Design the front half of a 400 V contactor, 500,000 a year, which holds the fixed contacts, parts the arcs and guides the moving carrier. From the middle pole's axis and the seam with the base, 32 A poles lie at 0 and ±14 mm, a 10 A pole at +26.8. Each has two strips, pushed in from top and bottom, front faces 22 mm above the seam: 1.5 thick, 8 wide at the neck and 11.6 at the pad (small: 1.2, 6, 9.6). Their M4 and M3.5 clamp screws stand 26 and 21 mm from centre and reach 10.2 and 7.5 mm behind those faces. The carrier slides 5.5 mm on four shoes, 11.2 to 12.9 mm aside, reaching 18.6 mm up and down, where draft leaves them 1.4 mm thick. Its coupling, 11.2 x 7.7 mm with ribs 12.8 mm across and 3 thick, at 0, and its 6.2 mm square flag, at +16.5, work in openings in the front wall. A steel shield, 12.4 x 8.6 x 9 mm, surrounds each 32 A break. The base, 56 x 83 mm, is centred at +5.8 and has 2.9 mm screws at 0, 35.3 mm up and down; cover and guards hook on 38.7 mm apart, 35.3 above the seam. The coil's two terminals, with M3.5 clamp screws at ±14, 35.3 mm up, have their front faces 4.8 mm behind the seam.

Arcs, warm terminals and clamping loads call for a stiff, flame-retardant plastic, so I injection mould this in PA6-GF30 V0. Each pole gets its own chamber, with about 1.3 mm of wall between the main ones. The mould's core forms the chambers and the magnet room from behind, the cavity forms the terminal bays from the front, and two slides form the strip slots, and the space behind the snap beads, from the ends.

The main slots are 8.1 mm wide at the neck and 1.6 high, close enough for barbs to bite. Behind each strip a blind well, 10.9 mm deep from the strip's face, takes the screw's end; it insulates the screw and locks the strip against a pull on the wire. Vents through the end walls lead arc gas toward the terminal bays, away from the operator. Four posts guide the carrier's shoes, 1.4 mm thick there, in grooves that draft narrows from 1.9 mm at the seam to 1.7; that leaves 0.3 to 0.5 mm of play. Small beads in the bays give cover and guards something to snap under.

The part in CadQuery (millimetres):

```python
"""Housing.

x counts from the middle of the width, 5.8 mm to the right of the middle pole's axis, y points up,
and z counts from the mounting face, 45.5 mm behind the seam, toward the operator.
"""

import math
import cadquery as cq

WIDTH, HEIGHT = 56, 83
WALL, THIN, DRAFT, PLAY = 1.8, 1.2, 0.5, 0.2
EDGE_R = 0.8
BLEND = 0.3
SNUG = 0.1
SIDE, END = WIDTH / 2, HEIGHT / 2
AXIS_X, PITCH, AUX_X = -5.8, 14, 21  # middle pole, magnet and coupling lie on one axis
MAIN_XS = [AXIS_X + i * PITCH for i in (-1, 0, 1)]
BOTH = (1, -1)
SEAM_Z = 45.5
BLOCK_Z = 55
FIN_Z = 83
ROOF_Z = 88
TOP_Z = 89.8
FACE_Z = 91.5
STRIP_Z = 67.5
TIP_H = 1.2
TIP_Y = 9
PAD_Y = 17.5


class M4:
    d = 4
    clamp = (11.6, 8)
    collar = 1.5


class M35:
    d = 3.5
    clamp = (8.4, 7)
    collar = 1.2
    stop = 6.8


class ST29:
    hole = 3.2


class MAIN:
    bay, channel = 12.7, 12.7
    screw, screw_y = M4, 26
    end, pad, neck = 31.5, 11.6, 8
    strip_t, tip, vent_z = 1.5, 6, 77


class AUX:
    bay, channel = 10.3, 9.5
    screw, screw_y = M35, 21
    end, pad, neck = 26.5, 9.6, 6
    strip_t, tip, vent_z = 1.2, 4, 69.2


POLES = [(x, MAIN) for x in MAIN_XS] + [(AUX_X, AUX)]
SHIELD_W = 12.4
SHIELD_T = 0.8
SHIELD_Y = (6.5, 15.1)
SHIELD_Z = (70, 79)
CHAMBER_Y, BAY_Y = 15.25, 16.8  # the two faces of the arc chambers' end walls
CELL_Y, CELL_Z, CURTAIN_Y = 17.4, (57.5, 64.8), (4.15, 5.75)  # where the carrier shuts the chambers, behind and in front
ROOM_Z, WELL_Z, LEDGE_Z, ROOM_X = 63.3, 56.6, 73, 26.4
TUNNEL_Z = STRIP_Z + TIP_H + 2 * PLAY
GUIDE_X, GUIDE_Y = (9.7, 14.4), 20.3
FLUES = [(4.4, 5.9), (5.9, 5.9), (5.9, 4.4)]  # to each side of a main pole, narrower under the beads
BLOCK_X, SHORT_FIN_Y = 17.3, 38.2
SCREW_Y, SCREW_Z, ACCESS_D = 35.3, 48.5, 6.2  # housing screws and coil screws
SPIGOT_D = 4.8
SPIGOT_H = 1
LUG_Y = 40
BEAD_X = 19.45
BEAD_Z = 81
BEAD_Y = 23.2
KEY = 1.5
KEY_Y = 21.1
GUARD_Y = 32.3
GUARD_R = 8
BAFFLE_Y = (19.1, 20.3)
OPENING = (18.4, 10.2)
FLAG_X = 10.7
FLAG = 6.2
JAW_W = 11.2
JAW_L = 7.7
RIB_W, WEB_T = 12.8, 3
WEB_Z = 80
SHOE_X = (11.2, 12.9)
SHOE_Y = 18.6
TERMINAL_Z = 39.5
TERMINAL_T = 1.2
PAD_Z = TERMINAL_Z + TERMINAL_T
CRADLE_Y = (29.8, 31.3)
ENTRY_H = 3.2
TAIL_W = 3
ENTRY_W = 8.8


def span(size, middle=0):
    return middle - size / 2, middle + size / 2


def side(sign, first, last, middle=0):
    return middle + sign * first, middle + sign * last


def block(x, y, z, along="z", r=0, draft=DRAFT):
    """Extrudes a rectangle through the span named by along, narrowing by the draft as it goes."""
    name, u, v, (start, stop) = {"y": ("ZX", z, x, y), "z": ("XY", x, y, z)}[along]
    outline = cq.Sketch().rect(abs(u[1] - u[0]), abs(v[1] - v[0]))
    if r:
        outline = outline.vertices().fillet(r).reset()
    plane = cq.Plane.named(name)
    origin = plane.toWorldCoords((sum(u) / 2, sum(v) / 2, start))
    return (
        cq.Workplane(cq.Plane(origin, plane.xDir, plane.zDir * (stop - start)))
        .placeSketch(outline)
        .extrude(abs(stop - start), taper=draft)
    )


def boss(x, y, d, z):
    """Extrudes a circle through the span z, narrowing by the draft as it goes."""
    plane = cq.Plane((x, y, z[0]), (1, 0, 0), (0, 0, z[1] - z[0]))
    return cq.Workplane(plane).circle(d / 2).extrude(abs(z[1] - z[0]), taper=DRAFT)


def bay(x, end, width, back, floor):
    """A terminal bay that is drafted toward the front and toward its mouth."""
    depth = END + 1 - back
    inner = width / 2 - depth * math.tan(math.radians(DRAFT))
    return (
        cq.Workplane(cq.Plane((x, end * (END + 1), TOP_Z), (end, 0, 0), (0, 0, -1)))
        .polyline([(-width / 2, 0), (width / 2, 0), (inner, depth), (-inner, depth)])
        .close()
        .extrude(TOP_Z - floor, taper=DRAFT)
    )


housing = block(span(WIDTH), span(HEIGHT), (SEAM_Z, FIN_Z))
housing = housing.union(block(span(WIDTH), span(2 * GUARD_Y), (SEAM_Z, TOP_Z)))
# the shoulders follow the inside of the guards
inset = FACE_Z - TOP_Z
guard = (
    cq.Workplane(origin=(0, 0, TOP_Z - 2 * GUARD_R))
    .box(WIDTH, 2 * (GUARD_Y - inset), 4 * GUARD_R)
    .edges("|X")
    .fillet(GUARD_R - inset)
)
shoulders = cq.Workplane(origin=(0, 0, FIN_Z + GUARD_R / 2)).box(WIDTH, HEIGHT, GUARD_R).cut(guard)
housing = housing.cut(shoulders)
for s in BOTH:
    for x, pole in POLES:
        housing = housing.cut(bay(x, s, pole.bay, pole.end - 2 * PLAY, SEAM_Z - 1))
        housing = housing.cut(bay(x, s, pole.bay, BAY_Y, LEDGE_Z))
        # the channel keeps the clamp square over its whole lift, and its back stops the wires
        housing = housing.cut(bay(x, s, pole.channel, pole.screw_y - pole.screw.clamp[1] / 2 - 3 * PLAY, STRIP_Z - PLAY))
# the three inner fins are shorter below; all fins have blended front edges
housing = housing.cut(block((MAIN_XS[0], AUX_X), (-SHORT_FIN_Y, -HEIGHT), (FIN_Z, SEAM_Z)))
housing = (
    housing.edges()
    .filter(lambda e: abs(e.Center().z - FIN_Z) < 0.005 and abs(e.Center().y) > GUARD_Y)
    .fillet(BLEND)
)
# hood over the coil terminals, and the lug for the lower screw
housing = housing.union(block((WALL - SIDE, BLOCK_X), (MAIN.end - 1, END), (SEAM_Z, BLOCK_Z)))
housing = housing.union(block(span(PITCH, AXIS_X), (1 - MAIN.end, -LUG_Y), (SEAM_Z, SCREW_Z), r=EDGE_R))
housing = housing.cut(boss(AXIS_X, SCREW_Y, ACCESS_D, (BLOCK_Z, SCREW_Z)))
for s in BOTH:
    housing = housing.cut(block(side(s, ACCESS_D / 2 + WALL, PITCH + MAIN.bay / 2, AXIS_X),
                                (MAIN.end, END - WALL), (SEAM_Z, BLOCK_Z - WALL)))
    housing = housing.union(block(span(ENTRY_W, AXIS_X + s * PITCH), (MAIN.end - 1, END - 1),
                                  (BLOCK_Z - 1, PAD_Z + M35.stop)))  # screw stop
    housing = housing.cut(boss(AXIS_X + s * PITCH, SCREW_Y, ACCESS_D, (BLOCK_Z, SEAM_Z)))
    housing = housing.cut(boss(AXIS_X, s * SCREW_Y, ST29.hole, (SCREW_Z, SEAM_Z)))
    housing = housing.cut(boss(AXIS_X, s * SCREW_Y, SPIGOT_D + PLAY, (SEAM_Z, SEAM_Z + SPIGOT_H)))
# magnet room, and the walls that carry the arc chambers back round the carrier's floors
housing = housing.cut(block(span(2 * ROOM_X), span(2 * (AUX.end - WALL)), (SEAM_Z, ROOM_Z)))
housing = housing.cut(block((-ROOM_X, MAIN_XS[2] + MAIN.bay / 2), span(2 * (MAIN.end - WALL)), (SEAM_Z, ROOM_Z)))
housing = housing.union(block(span(2 * ROOM_X + 1), span(2 * (CELL_Y + WALL)), (ROOM_Z, CELL_Z[0])))
for x, pole in POLES:
    screw, underside = pole.screw, STRIP_Z - pole.strip_t
    bore, collar, rim = screw.d + 2 * PLAY, screw.d + pole.strip_t + 2 * PLAY, underside - screw.collar - PLAY
    housing = housing.cut(block(span(pole.bay, x), span(2 * CHAMBER_Y), (CELL_Z[0], ROOF_Z)))
    housing = housing.cut(block(span(pole.bay, x), span(2 * CELL_Y), CELL_Z))
    for s in BOTH:
        # slot for the strip, with ways for its collar and its tip
        housing = housing.cut(block(span(pole.pad + SNUG, x), side(s, GUARD_Y, PAD_Y), (underside, STRIP_Z + SNUG), draft=0))
        housing = housing.cut(block(span(pole.neck + SNUG, x), side(s, pole.end, TIP_Y), (underside, STRIP_Z + SNUG), draft=0))
        housing = housing.cut(block(span(collar, x), side(s, pole.end, pole.screw_y - collar / 2), (rim, STRIP_Z), "y"))
        housing = housing.cut(block(span(pole.tip + 2 * PLAY, x), side(s, BAFFLE_Y[1] + 2, TIP_Y), (STRIP_Z, TUNNEL_Z), draft=0))
        # open or shut, the screw's end stands in a blind well and locks the strip against the wire's pull
        housing = housing.union(block(span(bore + 2 * THIN, x), side(s, pole.screw_y - bore / 2 - THIN, pole.end - 0.5),
                                      (ROOM_Z, WELL_Z - THIN), r=EDGE_R))
        housing = housing.cut(boss(x, s * pole.screw_y, bore, (underside, WELL_Z)))
        # vent through the end wall
        housing = housing.cut(block(span(bore + 2 * PLAY, x), side(s, TIP_Y, CELL_Y - SNUG), (CELL_Z[1], pole.vent_z)))
# the flue behind each main vent is shut off from the terminal by the guard's baffle, which its lips hold
for x, (left, right) in zip(MAIN_XS, FLUES):
    for s in BOTH:
        housing = housing.cut(block((x - left, x + right), side(s, BAY_Y + PLAY, BAFFLE_Y[1] + SNUG), (LEDGE_Z, TUNNEL_Z)))
        housing = housing.cut(block(span(M4.d + 3 * PLAY, x), side(s, BAFFLE_Y[0], MAIN.screw_y), (LEDGE_Z, STRIP_Z)))
# curtains embrace the tops of the carrier's towers, one in each chamber, over the whole stroke, and so shut the chambers off from the front
for s in BOTH:
    housing = housing.union(block(span(2 * ROOM_X), side(s, *CURTAIN_Y), (ROOF_Z, SHIELD_Z[1])))
# slit for the carrier's web, and four grooved posts that guide its shoes
housing = housing.cut(block((MAIN_XS[0], AUX_X), span(WEB_T + 4 * PLAY), (CELL_Z[0], WEB_Z + 2 * PLAY)))
for sx in BOTH:
    for sy in BOTH:
        housing = housing.union(block(side(sx, *GUIDE_X, AXIS_X), side(sy, CELL_Y + SNUG, GUIDE_Y), (ROOM_Z, SEAM_Z)))
    housing = housing.cut(block(side(sx, SHOE_X[0] - SNUG, SHOE_X[1] + SNUG, AXIS_X), span(2 * SHOE_Y + 0.5),
                                (SEAM_Z, CELL_Z[0])))
# at each coil terminal a tongue keeps fingers out, and a peg shuts its pocket in the bobbin and holds its solder tail down
for s in BOTH:
    housing = housing.union(block(span(ENTRY_W - 2 * PLAY, AXIS_X + s * PITCH), (END - WALL, END - WALL + THIN),
                                  (SEAM_Z, PAD_Z + ENTRY_H)))
    housing = housing.union(block(span(TAIL_W, AXIS_X + s * PITCH), CRADLE_Y, (SEAM_Z, PAD_Z + SNUG)))
# seats of the arc shields
for x in MAIN_XS:
    for s in BOTH:
        housing = housing.union(block(span(THIN, x), side(s, CHAMBER_Y - THIN, CHAMBER_Y + PLAY), (ROOF_Z, SHIELD_Z[1])))
        for sx in BOTH:
            housing = housing.union(block(side(sx, SHIELD_W / 2 - SHIELD_T, SHIELD_W / 2 + 0.4, x),
                                          side(s, SHIELD_Y[0] - THIN, SHIELD_Y[0] + 0.1), (ROOF_Z, SHIELD_Z[0])))
# openings for the coupling and the flag
housing = housing.cut(block(span(JAW_W + 2 * PLAY, AXIS_X), span(JAW_L + 2 * PLAY), (ROOF_Z, TOP_Z)))
housing = housing.cut(block(span(RIB_W + 3 * PLAY, AXIS_X), span(WEB_T + 2 * PLAY), (WEB_Z, TOP_Z)))
housing = housing.cut(block(span(FLAG + 4 * PLAY, FLAG_X), span(FLAG + 4 * PLAY), (ROOF_Z, TOP_Z)))
for s in BOTH:
    housing = housing.cut(block(side(s, OPENING[0] / 2 - 1, OPENING[0] / 2, AXIS_X), span(OPENING[1]), (TOP_Z, TOP_Z - EDGE_R)))
# beads under which cover and guards snap, and notches that key the guards
for sx in BOTH:
    housing = housing.cut(block(span(2 * PITCH, AXIS_X), span(KEY + PLAY, sx * KEY_Y), (TOP_Z, TOP_Z - KEY - PLAY)))
    for sy in BOTH:
        housing = housing.union(block(side(sx, BEAD_X, BEAD_X + THIN, AXIS_X), side(sy, BAY_Y - 0.5, BEAD_Y),
                                      (BEAD_Z, BEAD_Z + THIN)))

result = housing
```
